The upper fork bar of a lift carriage bends forward between its two side plates, and we want it stiffer without a thicker bar. The bar is 100 mm high and 30 mm thick, but its back is bevelled at the top: it is 16 mm thick at the top edge and reaches the full 30 mm 38 mm further down. The side plates stand behind it with their inner faces 404 mm apart.

Each of two forks pulls the bar forward with about 13.4 kN. The forks can be set at 110, 185 or 260 mm from the middle; 110 mm is the worst case for the span.

Measured down from the bar's top edge, fork hooks sweep the back of the bar to 16 mm, and a sensor plate begins at 65 mm. A measuring wire runs 120 mm behind the bar's back face. Everything here is welded and painted together. 300 a year.

Stiffness against forward bending comes from depth behind the bar, so I set a flat bar on edge against its back, like the web of a T. A 60 × 12 mm section raises the second moment from about 190,000, with the bevel taken off, to about 1.6 million mm⁴, more than eight times.

With the forks 110 mm from the middle, the span carries roughly 13.4 kN × 0.1 m = 1.34 kN m. The bar alone would see about 113 MPa; together the highest stress is near 55 MPa, at the stiffener's rear edge.

It lies 46 to 58 mm below the bar's top edge, between the hooks' path and the sensor plate, and ends 60 mm short of the measuring wire. Cut to 404 mm, it fits between the side plates and is welded to them as well as to the bar.

A saw cut at each end is all the work it needs. S355 matches the bar it is welded to.

The part in OpenSCAD (millimetres):

```openscad
// Bar stiffener.
//
// The origin is its middle, 30 mm behind the fork bar's back face and 52 mm below the bar's top edge.
// x runs along the bar, y forward to the bar, z up.

$fn = 96;

PLATE = 20;
WEB_X = 370;
RAIL_W = 58;
RAIL_GAP = 5;
SHIM = 2;  // play on each side of the mast, between the truck's legs
CHEEK_X = WEB_X - SHIM;
OUTER_X = CHEEK_X - PLATE;  // from the middle to the backs of the mast's outer and inner channels, and last to the side plates' outer faces
INNER_X = OUTER_X - RAIL_W - RAIL_GAP;
CARRIAGE_X = INNER_X - RAIL_W - RAIL_GAP;
BAR_STIFFENER = [60, 12];

cube([2 * (CARRIAGE_X - PLATE), BAR_STIFFENER[0], BAR_STIFFENER[1]], center = true);
```
